Each front leg of a 15 kg drone stands in a socket out in the wing root, between two fore-and-aft panels. This cross rib brings the landing load from the socket to those panels and to the skins.

Datum: the fuselage centre line at wing chord level, y outward, z up, in the rib's plane.

- Inner panel: outer face at y = 85.5. Outer panel: inner face at y = 247.2. Both are 3 mm thick with an upright slot 20.2 × 3.2 mm at z = 0.
- Socket: 32 mm diameter at y = 192, top at z = 0, with a slot 3.2 wide and 14 deep for the rib.
- A 3 mm brace meets the rib at y = 192 with a 20 mm tab at z = 15. It runs aft to a spar tube 122 mm behind the rib and is bonded to it.
- Lower skin: inside about 82 below datum at the inner panel and 19 at the outer. Upper skin: 39 above at the outer panel.
- Load: 300 N upward at the foot, y = 221, 29 mm ahead of the rib.
- 300 a year, dry, −10 to 45 °C.

The foot stands 29 mm outside the socket, so most of the load goes outward. It also stands 29 mm ahead of the rib. The brace holds this lever against its spar tube, which adds 300 × 29 / 122 = 71 N to the rib at y = 192. Treated as a simple beam between the panels, the rib puts about 296 N into the outer one and 75 N into the inner. A tab 20 × 3 mm carries 296 N at 5 MPa in shear, before the bonded skins help. Birch ply of 3 mm is enough, and a laser cuts it with its tabs.

The outline follows both skins where it meets them, so the glued edges share the load. Near the inner panel the top stops at z = 56.

A notch 32.2 mm wide, open downward from z = −14, lets the socket straddle the rib to the full depth of its slot. The brace's tab enters a slot just above, tying the joint fore and aft. The lightly loaded inner half has a 56 × 80 mm window to save weight.

The model, in build123d:

```python
"""Leg rib. Leads a leg's load to both skins and to the inner and outer panels.

The rib is drawn flat: the model's x is the brief's y (outward), its y is the brief's z (up), and its z points forward from the rib's middle plane.
The tables and functions for the skins keep the aircraft's axes: x forward, y outward, z up.
"""

import math
from bisect import bisect
from functools import lru_cache
from build123d import *

GLUE = 0.12  # glue line between a skin and what it covers
PLY = 3
TAB, TAB_PLAY = 20, 0.2
CLEAR = {2.2: 2.5, 3: 3.4, 4: 4.5}  # clearance holes
SINK_D = 6.72
NOSE = 672
NOSE_ROUND = 220
HULL_WALL = 1
HULL = (  # x, half width, height above and depth below the chord plane, size of the blend into the wing
    (-920, 17, 21, 16, 1),
    (-862, 36, 44, 34, 1),
    (-820, 52, 64, 51, 1),
    (-680, 70, 84, 73, 1),
    (-500, 89, 99, 92, 4),
    (-300, 116, 108, 105, 78),
    (-50, 145, 124, 111, 90),
    (200, 158, 131, 100, 90),
    (410, 136, 124, 78, 95),
    (680, 110, 108, 62, 25),
)
WEB_Y = 84
INSIDE = WEB_Y - PLY / 2
LEG_TOP = (212, 192, -36)
SOCKET_D, SOCKET_H, SOCKET_SLOT = 32, 36, 14
LEG_RIB_TOP = 56
BRACE_TAB_Z = 15
ROOT = 250
ROOT_GAP = 0.4
JOINT = ROOT + ROOT_GAP / 2  # outer face of the outer panel
WING_FRONT, WING_BACK = 327, -188  # leading and trailing edge at the root
FRONT_SWEEP, BACK_SWEEP = 0.32, 0.05
CREST = 0.3  # thickest place of every aerofoil, as a part of its chord
WING_HIGH = {1: 0.08, -1: 0.04}  # upper and lower side, as parts of the chord


@lru_cache(64)
def faired(rows, x):
    """A table's values at x, on curves that pass through its rows and never overshoot them."""
    k = min(max(bisect(rows, (x,)) - 1, 0), len(rows) - 2)
    step = rows[k + 1][0] - rows[k][0]
    t, values = min(max((x - rows[k][0]) / step, 0), 1), []
    for i in range(1, len(rows[0])):
        rate = [(rows[j + 1][i] - rows[j][i]) / (rows[j + 1][0] - rows[j][0]) for j in (max(k - 1, 0), k, min(k + 1, len(rows) - 2))]
        p, q = (2 * a * b / (a + b) if a * b > 0 else 0 for a, b in zip(rate, rate[1:]))
        values.append((1 - t) ** 2 * ((1 + 2 * t) * rows[k][i] + t * step * p) + t * t * ((3 - 2 * t) * rows[k + 1][i] + (t - 1) * step * q))
    return values


def crossing(f, inside, outside):
    """Where f rises through 0 between two places."""
    for _ in range(26):
        middle = (inside + outside) / 2
        inside, outside = (middle, outside) if f(middle) < 0 else (inside, middle)
    return inside


def blend(a, b, size):
    """The smaller of two distances, with a fillet of that size where they meet."""
    return min(a, b) - max(size - abs(a - b), 0) ** 2 / (4 * size)


def wing_edges(y):
    return WING_FRONT - FRONT_SWEEP * (y - ROOT), WING_BACK - BACK_SWEEP * (y - ROOT)


def foil_shape(part):
    """An aerofoil at that part of its chord: how far into the elliptic nose, and how far down the tapering back."""
    u = max(part - CREST, 0) / (1 - CREST)
    return max(1 - part / CREST, 0), u * u * (1.5 - 0.5 * u) if u < 1 else 1.5 * u - 0.5


def curve(points):
    return Edge.make_spline([Vector(p) for p in points], parameters=list(range(len(points))))


def band(first, second):
    """Two smooth lines that run side by side, joined at their ends."""
    ends = [Edge.make_line(first[k], second[k]) for k in (0, -1) if math.dist(first[k], second[k]) > 1e-6]
    return Wire([curve(first), curve(second), *ends])


def foil_measure(edges, high, x, y, z):
    """Below 0 inside a straight-tapered panel."""
    front, back = edges(y)
    nose, drop = foil_shape((front - x) / (front - back))
    return (math.hypot(z / (high * (front - back)), nose) - 1 + drop) * WING_HIGH[1] * (front - back)


def wing_measure(x, y, z, side):
    return foil_measure(wing_edges, WING_HIGH[side], x, y, z)


def hull_measure(x, y, z, side):
    """Below 0 inside the fuselage: elliptic sections with an elliptic nose, blended into the wing, which is rounded off beyond the root."""
    half, above, below, size = faired(HULL, x)
    body = (math.hypot(y / half, z / (above if side > 0 else below), max(x - NOSE + NOSE_ROUND, 0) / NOSE_ROUND) - 1) * half
    return blend(body, -blend(-wing_measure(x, y, z, side), (ROOT + 50 - y) / 2, 14), size)


def depth_in(measure, x, y, z, side, inset):
    """Below 0 where the point lies more than inset under the surface; y and z count from the middle."""
    m = measure(x, y, z, side)
    if not inset:
        return m
    rise = math.hypot(measure(x + 0.01, y, z, side) - m, measure(x, y + 0.01, z, side) - m, measure(x, y, z + 0.01, side) - m) / 0.01
    return m + inset * rise


def under(measure, point, inset=0.0):
    x, y, z = point
    return depth_in(measure, x, abs(y), abs(z), 1 if z >= 0 else -1, inset)


def frame_face(measure, wall, plane, thickness=PLY, blunt=2, count=28, reach=400):
    """The outline of a flat frame that stands in the plane, a glue line clear of the skin on both its faces."""
    axes = list(zip(*(tuple(v) for v in (plane.origin, plane.x_dir, plane.y_dir, plane.z_dir))))

    def clear(u, v):
        return max(under(measure, [o + u * a + v * b + w * c for o, a, b, c in axes], wall + GLUE) for w in (-thickness / 2, thickness / 2))

    low, high = (way * crossing(lambda u: max(clear(way * u, blunt), clear(way * u, -blunt)), 0, reach) for way in (-1, 1))
    places = [low + (high - low) * (1 - math.cos(k * math.pi / count)) / 2 for k in range(count + 1)]
    return Face(band(*([(u, side * crossing(lambda v: clear(u, side * v), 0, 200), 0) for u in places] for side in (1, -1))))


def window(x, y, length, width=None, radius=None, angle=0):
    """A round hole, a slot or a rounded rectangle."""
    with BuildSketch() as shape:
        with Locations((x, y)):
            if width is None:
                Circle(length / 2)
            elif radius is None:
                SlotOverall(length, width, rotation=angle)
            else:
                RectangleRounded(length, width, radius, rotation=angle)
    return shape.face()


def plate(sketch, thickness=PLY, sunk=(), sunk_side=1):
    """A flat piece about its middle plane; sunk: the places of countersunk M3 holes."""
    with BuildPart() as part:
        extrude(sketch, amount=thickness / 2, both=True)
        if sunk:
            with Locations([at * Pos(0, 0, sunk_side * thickness / 2) * Rot(90 - 90 * sunk_side, 0, 0) for at in sunk]):
                CounterSinkHole(CLEAR[3] / 2, SINK_D / 2, counter_sink_angle=90)
    return part.part


def bulkhead_face(x, thickness=PLY):
    return frame_face(hull_measure, HULL_WALL, Plane.YZ.offset(x), thickness, count=48)


def slots(places, upright=False):
    """Cuts the slots for tabs into the sketch in hand."""
    with Locations(places):
        Rectangle(TAB + TAB_PLAY, PLY + TAB_PLAY, rotation=90 * upright, mode=Mode.SUBTRACT)


def cut_out(*faces):
    add(faces, mode=Mode.SUBTRACT)


start, end = INSIDE + PLY, JOINT - PLY
with BuildSketch() as outline:
    add(bulkhead_face(LEG_TOP[0]))
    with Locations((start, LEG_RIB_TOP)):
        Rectangle(end - start, 200, align=(Align.MIN, Align.MAX), mode=Mode.INTERSECT)
    with Locations((WEB_Y, 0), (JOINT - PLY / 2, 0)):
        Rectangle(PLY, TAB)
    with Locations((LEG_TOP[1], LEG_TOP[2] + SOCKET_H - SOCKET_SLOT)):
        Rectangle(SOCKET_D + TAB_PLAY, SOCKET_H, align=(Align.CENTER, Align.MAX), mode=Mode.SUBTRACT)
    slots([(LEG_TOP[1], BRACE_TAB_Z)], upright=True)
    cut_out(window(124, 7, 56, 80, 18))

result = plate(outline.sketch)
```
